Inside the pelvis of a toy robot, one piece has to carry both legs' shafts and the pivot of a rocker that couples the legs. Take the hip shaft's axis at the robot's middle as datum. That shaft is 4 mm steel, 124 mm long; a second 4 mm shaft, 94 mm long, lies parallel to it 15 mm in front. Neither may turn or creep sideways. Two pelvis walls, 1.5 mm thick with inner faces 19.7 mm either side of the middle, clamp the piece round both shafts, at the two ends of a slot 7 mm high that is open from one shaft to the other, and the legs begin 23 mm out. The rocker is 4 mm thick with an 8.16 mm hole, centred 17.5 mm above the datum, and swings 6° each way about a vertical axis. When a child shoves the robot it pushes fore or aft with up to 360 N. We need 100,000 a year.

The shafts need a long grip and the rocker a stiff, slippery post, so I mould it in acetal. Two hubs of 7.4 mm run 22.7 mm to each side, which leaves 0.3 mm to the legs. They taper 0.6° from the middle, where the mould parts.

Cored bores would taper too, and grip each shaft only at the middle. They are moulded small, then drilled and reamed to 3.97 mm, a light press over the full 45 mm.

The post is 8 mm fore and aft but only 3.6 mm thick, the top of a flat web. The rocker pushes fore and aft and turns just 6°, so it bears on the two round edges that remain. The web widens downward: just above the hubs it is 18 mm wide, and 360 N x 13.8 mm gives about 26 MPa there. Ribs between the hubs tie them together out to the pelvis walls; the flat one, 2.2 mm thick, runs on through the walls' slots to 21.7 mm.

The part in build123d (millimetres):

```python
"""Hip block. The origin is on the hip shaft's axis at the robot's middle; x points to the robot's back, y up and z along the shafts."""

import math
from build123d import *

def rect(u0, u1, v0, v1):
    return [(u0, v0), (u1, v0), (u1, v1), (u0, v1)]


RIB_DRAFT = 0.6
HIP_Z = 162
LINK_OFFSET = 15
HIP_WALL_X = 19.7
HIP_SHAFT_D = 4
LINK_SHAFT_D = 4
HIP_BLOCK_D = 7.4
HIP_BLOCK_X = 22.7
ROCKER_Z = 179.5
ROCKER_T = 4
ROCKER_POST = 8
ROCKER_WEB = 3.6


def slope(degrees):
    return math.tan(math.radians(degrees))


def inset(points, by):
    """An outline with its edges moved inward, all alike or each by its own amount."""
    count = len(points)
    by = by if isinstance(by, list) else [by] * count
    hand = math.copysign(1, sum(a[0] * b[1] - b[0] * a[1] for a, b in zip(points, points[1:] + points[:1])))
    inward = [Vector(a[1] - b[1], b[0] - a[0]).normalized() * hand for a, b in zip(points, points[1:] + points[:1])]
    out = []
    for k, p in enumerate(points):
        m, n = inward[k - 1], inward[k]
        det = m.X * n.Y - m.Y * n.X
        move = n * by[k] if abs(det) < 1e-6 else Vector(by[k - 1] * n.Y - by[k] * m.Y, by[k] * m.X - by[k - 1] * n.X) / det
        out.append((p[0] + move.X, p[1] + move.Y))
    return out


def outline(points, r=0):
    """A closed wire through points, its corners rounded by r, one radius or a list."""
    points = [Vector(p) for p in points]
    corners = []
    for k, (p, radius) in enumerate(zip(points, r if isinstance(r, list) else [r] * len(points))):
        back, on = points[k - 1] - p, points[(k + 1) % len(points)] - p
        half = math.radians(back.get_angle(on)) / 2
        if not radius or half > 1.56:
            corners.append([p])
            continue
        run = min(radius / math.tan(half), 0.48 * back.length, 0.48 * on.length)
        back, on = back.normalized(), on.normalized()
        corners.append([p + back * run, p + (back + on).normalized() * run * math.tan(half) * (1 / math.sin(half) - 1), p + on * run])
    edges = []
    for corner, after in zip(corners, corners[1:] + corners[:1]):
        edges += [Edge.make_three_point_arc(*corner)] if len(corner) > 1 else []
        edges.append(Edge.make_line(corner[-1], after[0]))
    return Wire(edges)


def lofted(wires, ruled=True):
    """A loft whose flat faces are true planes."""
    solid = Solid.make_loft(wires, ruled)
    flat = [f for f in solid.faces() if f.geom_type == GeomType.BSPLINE and f.is_planar]
    return Solid(Shell([Face(f.outer_wire()) if f in flat else f for f in solid.faces()])) if flat else solid


def prism(points, h0, h1, r=0, draft=0):
    """An outline at h0, drawn up to h1; it narrows by the draft."""
    lean = (h1 - h0) * slope(draft)
    if not draft:
        return Solid.extrude(Face(outline([(*p, h0) for p in points], r)), (0, 0, h1 - h0))
    return lofted([outline([(*p, h0) for p in points], r), outline([(*p, h1) for p in inset(points, lean)], r and max(r - lean, 0.2))])


def turned(profile, r=0, arc=360):
    """A profile of (radius, length) revolved about z."""
    return Solid.revolve(Face(outline([(p[0], 0, p[1]) for p in profile], r)), arc, Axis.Z)


def rod(at, d, h0, h1, draft=0):
    """A cylinder along the pull, d across at h0; it narrows toward h1 by the draft."""
    plane = Plane((*at, h0), (0.8, 0.6, 0), (0, 0, math.copysign(1, h1 - h0)))
    if not draft:
        return Solid.make_cylinder(d / 2, abs(h1 - h0), plane)
    return Solid.make_cone(d / 2, d / 2 - abs(h1 - h0) * slope(draft), abs(h1 - h0), plane)


def join(*solids):
    add(list(solids), clean=False)


def cut(*solids):
    if solids:
        add(list(solids), clean=False, mode=Mode.SUBTRACT)


def double_cone(at, d, half):
    """A hub across the parting, drafted both ways."""
    r, end = d / 2, d / 2 - half * slope(RIB_DRAFT)
    return turned([(0, -half), (end, -half), (r, 0), (end, half), (0, half)]).moved(Pos(*at))


def hip_bores():
    return [(0, HIP_SHAFT_D - 0.03), (-LINK_OFFSET, LINK_SHAFT_D - 0.03)]


holes = [rod((u, 0), d, -30, 30) for u, d in hip_bores()]

seat, top, r = ROCKER_Z - HIP_Z - ROCKER_T / 2 - 0.1, ROCKER_Z - HIP_Z + ROCKER_T / 2 + 0.7, ROCKER_POST / 2
with BuildPart() as piece:
    join(turned([(0, seat - 1), (r, seat - 1), (r, top - 0.5), (r - 0.5, top), (0, top)]).rotate(Axis.Z, 90).rotate(Axis.X, -90))
    Box(40, 60, ROCKER_WEB, mode=Mode.INTERSECT)
    join(prism([(-LINK_OFFSET, 0), (3, 0), (r + 1.2, seat), (-r - 1.2, seat), (-LINK_OFFSET, 3)], -ROCKER_WEB / 2, ROCKER_WEB / 2))
    join(double_cone((0, 0), HIP_BLOCK_D, HIP_BLOCK_X), double_cone((-LINK_OFFSET, 0), HIP_BLOCK_D, HIP_BLOCK_X))
    for hand in (lambda s: s, lambda s: s.mirror(Plane.XY)):
        join(hand(prism(rect(-LINK_OFFSET, 0, -1.1, 1.1), 0, HIP_BLOCK_X - 1, 0, RIB_DRAFT)), hand(prism(rect(-LINK_OFFSET / 2 - 1, -LINK_OFFSET / 2 + 1, -5.5, 5.5), 0, HIP_WALL_X - 0.3, 0, RIB_DRAFT)))
    cut(*holes)

result = piece.part
```
